Design the link from a robot's roll joint to its wrist. Measure from the root face, on the roll axis. The root meets a 138 mm flange with twelve M5 on a 126 mm circle and two 5 mm dowels, opposite each other on a 124 mm circle, the one on the reducer's side 15 degrees above level. The wrist turns about a cross axis at 837 mm; it is a block 88 mm wide and as long, whose upper corners sweep a 71 mm radius and which hangs 110 mm below the axis. From there it swings 30 degrees back, toward the root, and 200 forward. On one side it is driven by a reducer with a 63 mm body and eight M4 on 71 mm, its flange seated 69 mm off centre. On the other it runs in a 78 mm bearing, 52 to 62 mm off centre. A motor of 60 mm frame drives the reducer by belt at 124.5 mm centres; it needs 5 mm of travel to fit the belt and 1 mm to tension it. Two 6.5 mm leads run inside. The root sees up to 770 N m. Keep it light. 200 a year.

The wrist wants support on both sides and the leads want a closed way, so this is a tube that ends in a fork, cast in one piece in A356 round a long core. Sand moulds suit the number.

The tube is 112 mm across with 6.5 mm walls. Its section modulus is about 53,700 mm³, so 770 N m gives 14 MPa, and 6 kg at the wrist bends it by only 0.05 mm.

At the root the M5 heads reach in to 58.75 mm radius. The tube's 56 mm and a 2 mm fillet just stay inside that, so the flange's back can be turned flat as their seat.

The fork is 92 mm wide inside at mid height, 2 mm clear of the block each side, and its throat lies 86 mm behind the wrist axis. Its inner walls run 57 mm along the mould's draw on each side of the parting, and without draft they would tear the sand. So they open by 1.2 degrees from mid height to top and bottom, which takes 1.2 mm off their edges. The throat wall leans back by the same angle, bow and all, and thins from 7 mm to 6 mm at the hollow's top and bottom. There the block, swung 30 degrees back, clears the throat's lower edge by 3 mm, and by 2 mm at the corners, where the block's own edges are rounded to 4 mm. Hollow cheeks house the belt on one side and the lead on the other. The motor lies across the fork's root in a milled window long enough for its travel; the throat wall bows out 6 mm there to make room.

CAD program (CadQuery, mm):

```python
"""Forearm."""

import math
import cadquery as cq

FOREARM = 960  # elbow to wrist centre
PITCH = {3: 0.5, 4: 0.7, 5: 0.8, 6: 1, 8: 1.25, 10: 1.5, 12: 1.75, 16: 2}
TAP_DRILL = {3: 2.5, 4: 3.3, 5: 4.2, 6: 5, 8: 6.8, 10: 8.5, 12: 10.2, 16: 14}
CLEAR = {3: 3.4, 4: 4.5, 5: 5.5, 6: 6.6, 8: 9, 10: 11, 12: 13.5}
DRAFT = 1.2  # degrees, on sand castings
LEAD_IN = 0.5  # chamfer at the mouth of a seat
TIGHT = 0.04


def facing(way, x=0, y=0, z=0):
    """The plane through a point whose normal is +X, -X, +Y, -Y, +Z or -Z."""
    normal = tuple((1 if way[0] == "+" else -1) * (way[1] == axis) for axis in "XYZ")
    return cq.Plane((x, y, z), (0, normal[0], 0) if way[1] == "X" else (1, 0, 0), normal)


def polar(r, angle):
    return r * math.cos(math.radians(angle)), r * math.sin(math.radians(angle))


def ring(pcd, count, start=0):
    return [polar(pcd / 2, start + 360 * k / count) for k in range(count)]


def corners(a, b, x=0, y=0):
    return [(x + i * a / 2, y + j * b / 2) for i, j in ((1, 1), (-1, 1), (-1, -1), (1, -1))]


def lean(length):
    return length * math.tan(math.radians(DRAFT))


def outline(points):
    """A sketch through (x, y) or (x, y, corner radius)."""
    sketch = cq.Sketch().polygon([p[:2] for p in [*points, points[0]]])
    for x, y, r in (p for p in points if len(p) == 3):
        sketch = sketch.reset().vertices(cq.selectors.NearestToPointSelector((x, y, 0))).fillet(r)
    return sketch.reset()


def spun(points, plane):
    """The solid that a profile of (radius, height) sweeps about a plane's normal."""
    profile_plane = cq.Plane(plane.origin, plane.xDir, plane.yDir * -1)
    return cq.Workplane(profile_plane).placeSketch(outline(points)).revolve(360, (0, 0, 0), (0, 1, 0))


def disc(d, z0, z1, plane, spots=((0, 0),)):
    return cq.Workplane(plane).workplane(offset=z0).pushPoints(list(spots)).circle(d / 2).extrude(z1 - z0)


def holes(face, spots, d, depth, tap=False, through=False, sink=None):
    """A pattern of like holes that enter a face; the face's normal points out of the metal.

    The depth is that of the thread, where it is tapped; sink is a counterbore: diameter, depth.
    """
    tool = disc(d, 0, -depth, face, spots)
    if tap and not through:
        tool = tool.union(disc(TAP_DRILL[d], 0, -depth - 2 * PITCH[d], face, spots))
    if sink:
        tool = tool.union(disc(sink[0], 3, -sink[1], face, spots))
    return tool


def seat(face, steps):
    """A stepped bore that enters a face: diameter and depth of each step, the widest first."""
    profile, top = [(0, 0)], 0
    for d, depth in steps:
        profile += [(d / 2 + LEAD_IN, -top), (d / 2, -top - LEAD_IN), (d / 2, -depth)]
        top = depth
    return spun(profile + [(0, -top)], face)


def witness(way, x=0, y=0, z=0):
    """One of two drilled marks that stand in line across a joint at its zero."""
    return holes(facing(way, x, y, z), [(0, 0)], 3, 1.5)


MOTOR_5_FRAME = 60  # frame size of the J5 servo motor
DOWEL_SLIP = 0.02  # a pair of dowels is pressed into one piece, and slips into holes of the other that an oversize reamer cuts
SPOT_FACE = (11, 1.5)  # seat of an M5 head on a casting: diameter, depth
ROOT_D = 138
ROOT_PCD = 126
SLOT_SPOTS = corners(78, 22, 0, 10)  # screws of a sliding motor plate, whose y points to the driven pulley
SLIDE_SLACK, SLIDE_PULL = 5, 1  # its travel: in, to pass the belt over the flanges, and out, to tension it
SLIDE_OUTLINE = [(44, 32), (-44, 32), (-44, -10), (-26, -31), (26, -31), (44, -10)]
ROOT_X, ROOT_T = 123, 12
ROOT_EDGE, ROOT_FILLET = 1, 2  # radii on the back of the root's flange, which is turned as the seat of its screws
WRIST_X = FOREARM - ROOT_X
TUBE_D, TUBE_WALL = 112, 6.5
CHEEK_R, CHEEK_L, CHEEK_RIM = 57, 112, 9  # end radius, distance between the end centres, wall
FORK_HALF, FORK_GAP, FORK_THROAT = 104, 46, 86
RIB = [(330, 46, 20), (670 + 30, 82, 27)]  # side ribs: x, half width, half height
J5_SEAT, J5_BEARING_Y, J5_BELT_C = -69, (52, 62), 124.5
COVER_SPOTS = [(CHEEK_R - 3.5, 0), (-CHEEK_L - CHEEK_R + 3.5, 0), *corners(62, 2 * CHEEK_R - 12, -CHEEK_L / 2)]
CHEEK_BOSS = (78, 20, 4)  # on the nose of the far cheek: place, diameter, height
CLAMP_PAD_X, CLAMP_PAD_D, CLAMP_PAD_Z = 570, 22, (-58, -47)  # boss in the underside, for the clamp of the wrist leads
WAVE_BODY_D = 63
WAVE_PCD = 71
J5_FACE = facing("-Y", WRIST_X, J5_SEAT)
J5_MOTOR_FACE = cq.Plane((WRIST_X - J5_BELT_C, J5_SEAT, 0), (0, 0, -1), (0, -1, 0))
CLAMP_FACE = facing("-Z", CLAMP_PAD_X, 0, CLAMP_PAD_Z[0])
NEAR_COVER, FAR_COVER = facing("-Y", WRIST_X, -FORK_HALF), facing("+Y", WRIST_X, FORK_HALF)
SLIDE_R, SLIDE_STOCK, J5_WINDOW_DEEP = 5, 1.5, 13
J5_POCKET = [(x + math.copysign(3.5 if y < -MOTOR_5_FRAME / 2 else 1, x), y + (SLIDE_SLACK + 1 if y > 0 else -SLIDE_PULL - 0.5)) for x, y in SLIDE_OUTLINE]
J5_WINDOW = corners(MOTOR_5_FRAME + 3, MOTOR_5_FRAME + 2 + SLIDE_SLACK + SLIDE_PULL, 0, (SLIDE_SLACK - SLIDE_PULL) / 2)
THROAT_WALL, THROAT_BULGE = 7, (6, 22, 38)  # the wall behind the wrist bows out round the motor: by how much, and its half heights
FOREARM_SEATS = {
    "reducer": seat(J5_FACE, [(WAVE_BODY_D, -J5_SEAT - FORK_GAP + 1)]),
    "bearing": seat(facing("+Y", WRIST_X, J5_BEARING_Y[1]), [(78 - TIGHT, 10), (70, J5_BEARING_Y[1] - FORK_GAP + 1)])}
FOREARM_HOLES = {
    "root": holes(facing("-X"), ring(ROOT_PCD, 12), CLEAR[5], ROOT_T, through=True),
    "dowels": holes(facing("-X"), ring(ROOT_PCD - 2, 2, 15), 5 + DOWEL_SLIP, ROOT_T, through=True),
    "lead clamp": holes(CLAMP_FACE, [(0, 0)], CLEAR[5], CLAMP_PAD_Z[1] - CLAMP_PAD_Z[0], through=True, sink=SPOT_FACE),
    "J4 witness": witness("+Y", ROOT_T / 2, ROOT_D / 2),
    "J5 witness": witness("-Z", WRIST_X, FORK_GAP + 4, -CHEEK_R),
    "J5 case": holes(J5_FACE, ring(WAVE_PCD, 8, 22.5), 4, 12, tap=True),
    "motor plate": holes(J5_MOTOR_FACE, SLOT_SPOTS, 4, 10, tap=True, through=True),
    "near cover": holes(NEAR_COVER, COVER_SPOTS, 3, 8, tap=True),
    "far cover": holes(FAR_COVER, COVER_SPOTS, 3, 8, tap=True)}


def cheek(inset, y0, y1):
    r = CHEEK_R - inset
    return (
        cq.Workplane("XZ", origin=(WRIST_X - CHEEK_L / 2, y0, 0))
        .slot2D(CHEEK_L + 2 * r, 2 * r)
        .extrude(y0 - y1)
    )


def side_ribs(wall=0):
    sections = []
    for x, half, high in RIB:
        rounded = [(y, z, high - 8 - wall / 2) for y, z in corners(2 * (half - wall), 2 * (high - wall))]
        points = [(half - wall + 1, 0), *rounded[:2], (wall - half - 1, 0), *rounded[2:]]
        sections.append(outline(points).moved(cq.Location((0, 0, x))))
    return cq.Workplane("YZ").placeSketch(*sections).loft(ruled=True)


def fork_room():
    """The space between the cheeks, whose walls open with draft from the parting z = 0 to top and bottom."""
    high = CHEEK_R + 1
    sections = []
    for z in (-high, 0, high):
        points = corners(400 + 2 * lean(abs(z)), 2 * (FORK_GAP + lean(abs(z))), WRIST_X - FORK_THROAT + 200)
        sections.append(outline([(*p, 10) for p in points]).moved(cq.Location((0, 0, z))))
    return cq.Workplane("XY").placeSketch(*sections).loft(ruled=True)


def throat_bulge(x, half):
    """The throat wall's bow, which leans back with it from the parting."""
    out, crown, foot = THROAT_BULGE
    return (
        cq.Workplane("XZ")
        .polyline([(x - 2, -foot), (x - lean(foot), -foot), (x + out - lean(crown), -crown), (x + out, 0),
                   (x + out - lean(crown), crown), (x - lean(foot), foot), (x - 2, foot)])
        .close()
        .extrude(half, both=True)
    )


def slide_room(points, amount, less=0):
    """A milled outline on the J5 motor's pad, or the cored one that leaves it its stock."""
    room = cq.Workplane(J5_MOTOR_FACE).polyline(points).close()
    if less:
        room = room.offset2D(-less)
    return room.extrude(amount).edges("|Y").fillet(SLIDE_R - less)


def forearm_body():
    tube = spun([(0, 0), (ROOT_D / 2, 0), (ROOT_D / 2, ROOT_T, ROOT_EDGE), (TUBE_D / 2, ROOT_T, ROOT_FILLET),
                 (TUBE_D / 2, WRIST_X - CHEEK_L), (0, WRIST_X - CHEEK_L)], facing("+X"))
    # pad over the J5 motor
    motor_pad = (
        cq.Workplane("XY", origin=(WRIST_X - CHEEK_L - 4, 0, CHEEK_R - 6))
        .placeSketch(cq.Sketch().rect(40, 76).vertices().fillet(6).reset())
        .extrude(10, taper=5)
    )
    clamp_pad = spun([(0, -6), (CLAMP_PAD_D / 2 + 1, -6), (CLAMP_PAD_D / 2, 0), (0, 0)], CLAMP_FACE)
    y, d, high = CHEEK_BOSS
    boss = spun([(0, -3), (d / 2 + 1, -3), (d / 2, high, 1.5), (0, high)], facing("+X", WRIST_X + CHEEK_R, y))
    return (
        cheek(0, -FORK_HALF, FORK_HALF)
        .cut(fork_room())
        .union(tube)
        .union(side_ribs())
        .union(throat_bulge(WRIST_X - FORK_THROAT, FORK_GAP + 1))
        .union(motor_pad)
        .union(clamp_pad)
        .union(boss)
    )


def forearm_room():
    """The cored hollow: the tube, the motor's chamber and the pockets of both cheeks."""
    throat_x = WRIST_X - FORK_THROAT - THROAT_WALL
    fork = (
        cq.Workplane("XY")
        .box(WRIST_X + 100 - throat_x, J5_BEARING_Y[1] - J5_SEAT, 2 * CHEEK_R, centered=(False, False, True))
        .translate((throat_x, J5_SEAT, 0))
    )
    return (
        disc(TUBE_D - 2 * TUBE_WALL, -1, WRIST_X - CHEEK_L - 10, facing("+X"))
        .union(side_ribs(TUBE_WALL))
        .union(cheek(CHEEK_RIM, J5_SEAT + 10, FORK_HALF + 1))
        .cut(fork)
        .union(throat_bulge(throat_x, -J5_SEAT - J5_WINDOW_DEEP + 1))
        .cut(disc(CLAMP_PAD_D, *CLAMP_PAD_Z, "XY", [(CLAMP_PAD_X, 0)]))
        .union(cheek(CHEEK_RIM, J5_SEAT, -FORK_HALF - 1))
        # bosses of the cover's screws
        .cut(disc(14, 2, -14, NEAR_COVER, COVER_SPOTS))
        .cut(disc(14, 2, -14, FAR_COVER, COVER_SPOTS))
        .union(slide_room(J5_POCKET, FORK_HALF + J5_SEAT + 1, SLIDE_STOCK))
        .union(slide_room(J5_WINDOW, -J5_WINDOW_DEEP, SLIDE_STOCK))
    )


forearm = (
    forearm_body()
    .cut(forearm_room())
    .cut(slide_room(J5_POCKET, FORK_HALF + J5_SEAT + 1))
    .cut(slide_room(J5_WINDOW, -J5_WINDOW_DEEP))
)
for tool in [*FOREARM_SEATS.values(), *FOREARM_HOLES.values()]:
    forearm = forearm.cut(tool)

result = forearm
```
